- Closes the window in the upright nose of an outdoor robot and carries a forward-looking depth camera.
- All positions are from the window's middle. The window is 260 × 58 mm. Eight M5 threads surround it: x 0 and ±86 at y ±39, and x ±140 at y 0. A foam seal and 1 mm steel washers lie between.
- The camera sits in a holder behind. Its nose, 93.4 × 34.4 mm with full-round ends, stands 2 mm forward of the holder's seat and should end flush outside.
- The holder has M5 threads at x ±52, y 0. Its own seal covers 124 × 54 mm outside a 94 × 35 mm opening.
- Holder and camera weigh under 0.3 kg; bumps reach 3 g.
- IP54; 20 a year.

Under 0.3 kg at 3 g is less than 9 N, so the holder's nose decides the thickness, not strength: 2 mm sheet ends flush with it. I use 5052 aluminium, laser-cut and powder-coated.

The plate is 296 × 92 mm, which overlaps the window by 18 mm at the ends and 17 mm above and below for the seal. The corners have a 22 mm radius, as no screw holds them.

The camera looks out of a 94 × 35 mm slot with round ends, 0.3 mm clear of the nose all round. The holder's two 5.5 mm holes are close to it, with 2.25 mm of metal between. Six 2.5 mm holes stand in two rows, 42 mm apart, above and below the slot. They end on the holder's seal, so they let no water in.

The model, in build123d:

```python
"""Camera panel."""

from math import radians, tan
from build123d import *

CLEAR = {3: 3.4, 4: 4.5, 5: 5.5, 6: 6.6, 8: 9, 10: 11, 12: 13.5}
FLOOR_Z, CHIN_Z, BROW_Z, TOP_Z = 87, 156, 264, 378
NOSE_Y = 470
UPPER_ANGLE, LOWER_ANGLE = 42, 28
TOP_Y = NOSE_Y - (TOP_Z - BROW_Z) / tan(radians(UPPER_ANGLE))
FLOOR_Y = NOSE_Y - (CHIN_Z - FLOOR_Z) / tan(radians(LOWER_ANGLE))
FACETS = {
    "upper": ((TOP_Y + NOSE_Y) / 2, (TOP_Z + BROW_Z) / 2, UPPER_ANGLE, 134, (94, 60)),
    "middle": (NOSE_Y, (BROW_Z + CHIN_Z) / 2, 90, 92, (86, 39)),
    "lower": ((FLOOR_Y + NOSE_Y) / 2, (FLOOR_Z + CHIN_Z) / 2, 180 - LOWER_ANGLE, 118, (89, 50)),
}
PANEL_W, PANEL_T, PANEL_R, PANEL_END_SCREW_X = 296, 2, 22, 140
BEZEL, HOLDER_SCREW_X = (94, 35), 52
PINHOLE, PINHOLE_PITCH = 2.5, (31, 42)


def pair(pitch, at=(0, 0)):
    """Two points along x."""
    return [(at[0] + s * pitch / 2, at[1]) for s in (-1, 1)]


def panel_screws(facet):
    x, y = FACETS[facet][4]
    return [(k * x, s * y) for s in (-1, 1) for k in (-1, 0, 1)] + pair(2 * PANEL_END_SCREW_X)


def holes(d, points):
    """Round holes, to be taken from a sketch."""
    with BuildSketch() as sketch:
        with Locations(*points):
            Circle(d / 2)
    return sketch.sketch


def panel_outline(facet):
    with BuildSketch() as sketch:
        RectangleRounded(PANEL_W, FACETS[facet][3], PANEL_R)
        add(holes(CLEAR[5], panel_screws(facet)), mode=Mode.SUBTRACT)
    return sketch.sketch


with BuildPart() as panel:
    with BuildSketch():
        add(panel_outline("middle"))
        SlotOverall(*BEZEL, mode=Mode.SUBTRACT)
        add(holes(CLEAR[5], pair(2 * HOLDER_SCREW_X)), mode=Mode.SUBTRACT)
        with GridLocations(*PINHOLE_PITCH, 3, 2):
            Circle(PINHOLE / 2, mode=Mode.SUBTRACT)
    extrude(amount=PANEL_T)

result = panel.part
```
